- Five teaching keys on a robot's wrist, pressed by hand, sometimes with gloves. The wrist must stay tight against dust and splashes. 300 are needed a year.
- Datum: z = 0 on the face of a round circuit board, 42 mm across.
- On the board: five push switches 2.5 mm high, one in the centre and four on a 24 mm circle at 0, 90, 180 and 270°.
- Above: the flat inside of a plastic cap at z = 5. The cap is 2.5 mm thick and has an 8.4 mm hole over each switch.
- Two posts, 5.4 mm across, run from the cap to the board on a 29 mm circle, at 45 and 225°. Screws in them pull the board up to the cap.
- No switch may be held down when nobody touches the keys.

Five separate buttons would need five seals. One moulded silicone mat gives the keys, their springs and the seal together.

The mat is 1 mm thick and lies under the cap. Round its edge a skirt, 41 mm across and 1.5 mm thick, reaches 0.6 mm past the board's face when free. As the screws pull the board home, it is squeezed from 5.6 to 5 mm and closes the room.

The keys are 8 mm across at the mat and taper to 7.8, so they move freely in 8.4 mm holes, and they stand 1 mm proud of the cap to be felt through a glove. Below each, a 3 mm foot ends at z = 2.8, which leaves 0.3 mm to the switch. Two 5 mm holes stretch over the 5.4 mm posts and hold the mat in place while the board goes on.

The part in CadQuery (millimetres):

```python
"""Keypad. Five teaching keys on a mat, whose rim the key board squeezes against the cap."""

import cadquery as cq

CAP_WALL = 2.5
KEYPAD_SQUEEZE = 0.6
KEY = 8
KEY_CIRCLE = 24
KEYPAD = 41
KEYPAD_THICK = 5
KEY_SCREW_CIRCLE = 29
SWITCH_HEIGHT = 2.5
KEY_GAP = 0.3


def key_places(z):
    r = KEY_CIRCLE / 2
    return [(0, 0, z), (r, 0, z), (0, r, z), (-r, 0, z), (0, -r, z)]


KEY_SCREW_ANGLES = (45, 225)

top, mat, foot = KEYPAD_THICK + CAP_WALL + 1, 1, SWITCH_HEIGHT + KEY_GAP

keypad = (
    cq.Workplane("XY", origin=(0, 0, -KEYPAD_SQUEEZE))
    .circle(KEYPAD / 2)
    .extrude(KEYPAD_THICK + KEYPAD_SQUEEZE)
    .faces("<Z").workplane()
    .circle(KEYPAD / 2 - 1.5)
    .cutBlind(-(KEYPAD_THICK - mat + KEYPAD_SQUEEZE))
    .faces(">Z").workplane()
    .polarArray(KEY_SCREW_CIRCLE / 2, KEY_SCREW_ANGLES[0], 360, len(KEY_SCREW_ANGLES))
    .hole(5)  # these grip the cap's posts
)

key = (
    cq.Workplane("XZ")
    .polyline([(0, foot), (1.5, foot), (1.8, KEYPAD_THICK - mat), (KEY / 2, KEYPAD_THICK - mat),
               (KEY / 2 - 0.1, top), (0, top)])
    .close()
    .revolve(360, (0, 0, 0), (0, 1, 0))
    .faces(">Z").edges().chamfer(0.5)
)

for place in key_places(0):
    keypad = keypad.union(key.translate(place))

result = keypad
```
